The upper half of the skin amidships on an underwater vehicle, 200 mm across. It also takes the crane's pull. Stations run aft from its front seam; angles from port over the top.
- Seams 425 mm apart; flush with the skin fore and aft, and with a lower half.
- Rests on rings of 96.9 mm radius, tapped M3: at 5 and 420 mm, at 5°, 45°, 135° and 175°; at 138 and 284 mm, at 5° and 175°.
- Lifting bail on the crown, M5 screws at 307 and 389 mm, with a bar beneath; 1,190 N upward.
- Two pull-out keys at 31 mm, at 74° and 106°: stem 15.5 mm, head 19 mm. An O-ring, 16.6 mm across with 1.5 mm cord, lies 2.3 mm under the head and must grip without being shaved.
- Floods; the rings part it into three bays, and each must lose its air.
- Bright colour, salt water.

A half cylinder carrying a crane's pull calls for sheet metal. I use 3 mm 5052, laser-cut flat, rolled, drilled in a jig and painted orange; no mould is needed. It ends 0.15 mm short of each seam.

Twelve countersunk M3 screws hold it flush. If the middle rings carried nothing, the four at the aft end would take 83% of the pull, 246 N each.

The key holes are 16 mm, which squeezes the O-ring 0.3 mm a side, a fifth of its cord. A sharp edge would shave it, so each hole opens at 20° over the first 1.5 mm, with a 0.3 mm radius at the mouth and 1 mm into the bore. From 1.7 mm down the bore is straight, and the ring sits there. The key's head hides the mouth.

Three 4 mm vents, one for each bay, lie 10° off the crown, which keeps the aft one clear of the bail's bar.

The model, in CadQuery:

```python
"""Upper cover."""

import math
import cadquery as cq

HULL_R = 100  # the skin's outer radius, about the hull's axis
SKIN = 3
SKIN_R = HULL_R - SKIN
RING_Y, RING_L = 160, 25
MODULE_L, MID_L = 100, 425
FORE_Y = RING_Y + RING_L
MID_Y = FORE_Y + 2 * MODULE_L
SEAM_GAP = 0.15  # each panel ends this far short of its seam
SCREW_ROW = 5  # from a seam to its screws
COVER_ANGLE = 5
BAND_YS = (523, 669)
VENT_D, VENT_ANGLE = 4, 100  # each flooded bay lets its air out just to starboard of the crown
SWITCH_Y, SWITCH_ANGLES = 416, (106, 74)  # stop key, mission key
KEY_HOLE = 16
LEAD_IN_L, LEAD_IN_ANGLE, LEAD_IN_MOUTH_R, LEAD_IN_BLEND_R = 1.5, 20, 0.3, 1  # each key's hole leads its O-ring in, with both edges rounded, to ISO 3601-2
BAIL_Y = 733
BAIL_HALF = 41
CLEAR = {3: 3.4, 5: 5.5}
AFT = (0, 1, 0)


def polar(r, angle):
    return r * math.cos(math.radians(angle)), r * math.sin(math.radians(angle))


def radial(angle, y, r):
    x, z = polar(1, angle)
    return cq.Plane(origin=(r * x, y, r * z), xDir=AFT, normal=(x, 0, z))


def round_about(angles, ys, r):
    return [radial(a, y, r) for y in ys for a in angles]


COVER_END_ANGLES = [COVER_ANGLE, 45, 135, 180 - COVER_ANGLE]
COVER_SCREWS = round_about(COVER_END_ANGLES, [SCREW_ROW, MID_L - SCREW_ROW], HULL_R) + round_about([COVER_ANGLE, 180 - COVER_ANGLE], [y - MID_Y for y in BAND_YS], HULL_R)
SWITCH_HOLES = round_about(SWITCH_ANGLES, [SWITCH_Y - MID_Y], HULL_R)
BAIL_HOLES = round_about([90], [BAIL_Y - MID_Y + s * BAIL_HALF for s in (-1, 1)], HULL_R)
COVER_VENTS = round_about([VENT_ANGLE], [90, MID_L / 2, MID_L - 25], HULL_R)
COVER_EDGE = 0.1  # degrees short of the lengthwise seam

piece = (
    cq.Workplane("XZ", origin=(0, SEAM_GAP, 0))
    .moveTo(*polar(HULL_R, COVER_EDGE))
    .threePointArc((0, HULL_R), polar(HULL_R, 180 - COVER_EDGE))
    .lineTo(*polar(SKIN_R, 180 - COVER_EDGE))
    .threePointArc((0, SKIN_R), polar(SKIN_R, COVER_EDGE))
    .close()
    .extrude(-(MID_L - 2 * SEAM_GAP))
)
for spot in COVER_SCREWS:
    piece = piece.copyWorkplane(cq.Workplane(spot)).cskHole(CLEAR[3], 2 * 1.12 * 3, 90, SKIN + 0.5)  # ISO 10642
for spot in BAIL_HOLES:
    piece = piece.copyWorkplane(cq.Workplane(spot)).hole(CLEAR[5], SKIN + 0.5)
for spot in COVER_VENTS:
    piece = piece.copyWorkplane(cq.Workplane(spot)).hole(VENT_D, SKIN + 0.5)

# Each key's hole, with its lead-in
bore, slope = KEY_HOLE / 2, math.tan(math.radians(LEAD_IN_ANGLE))
leg = LEAD_IN_BLEND_R * math.tan(math.radians(LEAD_IN_ANGLE / 2))
rise, run = polar(leg, LEAD_IN_ANGLE)
lead_in = (
    cq.Workplane("XZ")
    .moveTo(0, -SKIN - 1)
    .lineTo(bore, -SKIN - 1)
    .lineTo(bore, -LEAD_IN_L - leg)
    .tangentArcPoint((bore + run, -LEAD_IN_L + rise), relative=False)
    .lineTo(bore + (LEAD_IN_L + 1) * slope, 1)
    .lineTo(0, 1)
    .close()
    .revolve(360, (0, 0), (0, 1))
)


def on_skin(p):
    return abs(math.hypot(p.x, p.z) - HULL_R) < 0.01


for seat in SWITCH_HOLES:
    piece = piece.cut(cq.Workplane(obj=lead_in.val().moved(seat.location)))
    mouth = piece.edges().filter(
        lambda e: on_skin(e.startPoint()) and on_skin(e.endPoint()) and (e.Center() - seat.origin).Length < KEY_HOLE
    )
    piece = mouth.fillet(LEAD_IN_MOUTH_R)

result = piece
```
